We need the left-hand bearing journal of a tilting camera arm. It turns with the arm through 110°. Measure along the tilt axis from the arm's middle.

- Arm: its side ends at x −4, where a loose lid must be kept from falling out.
- Axle: acetal, 6 mm with flats 4.6 mm apart, ends at x −8, chamfered 0.4 mm. No play is allowed on it.
- Saddle: 8.2 mm bore, x −4.4 to −6.2, formed by two plastic housings.
- End wall at x −10.
- Friction ring: a 9 × 1.5 mm O-ring turns with this piece between two fixed cheeks 11.7 mm apart, and must stay clear of the saddle.

A side knock on the head loads the saddle with 220 N for a moment. Order quantity is 300,000 a year.

Slow turning in plastic saddles suits acetal, moulded and parted at the flange. The journal is 8 mm, with 0.2 mm of play, and starts at x −4, so its end face traps the lid. The knock presses it with 220 / (8 × 1.8) = 15 MPa, well below acetal's yield.

An 11 mm flange begins 0.4 mm beyond the saddle and passes between the cheeks. It keeps the O-ring away from the bearing. The ring is stretched on a 9.2 mm seat, 1.85 mm long, so it measures about 12.2 mm outside and each cheek squeezes it by 0.25 mm. The seat ends 0.15 mm from the wall.

The flatted bore is 0.06 mm loose, with six small ribs that are 0.1 mm tight on the axle. They lie under the flange and seat, not under the journal, which therefore stays round. They grip the axle's last 1.4 mm, less its chamfer.

The part in CadQuery (millimetres):

```python
"""Tilt bush."""

import cadquery as cq

PLAY = 0.15
AXLE_D = 6
AXLE_FLATS = 4.6
KEY_PLAY = 0.06
TRUNNION_D = 8
CRUSH, CRUSH_W, CRUSH_L, CRUSH_PITCH = 0.1, 0.4, 2.5, 3  # crush ribs join axle and bush without play
SECTOR_X = 6.6
FLANGE_X = -8
FLANGE_D = 11
O_RING_SEAT = 9.2
THRUST_LEFT = -10
ARM_W = 8


def section(x):
    return cq.Workplane("YZ", origin=(x, 0, 0))


def flatted(d, flats, start, length):
    return (
        section(start).circle(d / 2).extrude(length)
        .intersect(section(start).rect(flats, d + 1).extrude(length))
    )


def crush_ribs(start, outer, inner):
    """Two ribs at each flat of the axle and one at each round side, from x = start; their faces lie so much over the axle's sizes."""
    return (
        section(start)
        .pushPoints([(0, -CRUSH_PITCH / 2), (0, CRUSH_PITCH / 2)])
        .rect(TRUNNION_D, CRUSH_W)
        .extrude(CRUSH_L)
        .union(section(start).rect(CRUSH_W, TRUNNION_D).extrude(CRUSH_L))
        .intersect(flatted(AXLE_D + outer, AXLE_FLATS + outer, start, CRUSH_L))
        .cut(flatted(AXLE_D + inner, AXLE_FLATS + inner, start, CRUSH_L))
    )


bush = (
    section(FLANGE_X).circle(O_RING_SEAT / 2).extrude(THRUST_LEFT + PLAY - FLANGE_X)
    .union(section(FLANGE_X).circle(FLANGE_D / 2).extrude(-FLANGE_X - SECTOR_X))
    .union(section(FLANGE_X).circle(TRUNNION_D / 2).extrude(-FLANGE_X - ARM_W / 2))
    .cut(flatted(AXLE_D + KEY_PLAY, AXLE_FLATS + KEY_PLAY, THRUST_LEFT, -THRUST_LEFT))
    .union(crush_ribs(-SECTOR_X - CRUSH_L, KEY_PLAY, -CRUSH))  # under the flange, so that the journal stays round
)

result = bush
```
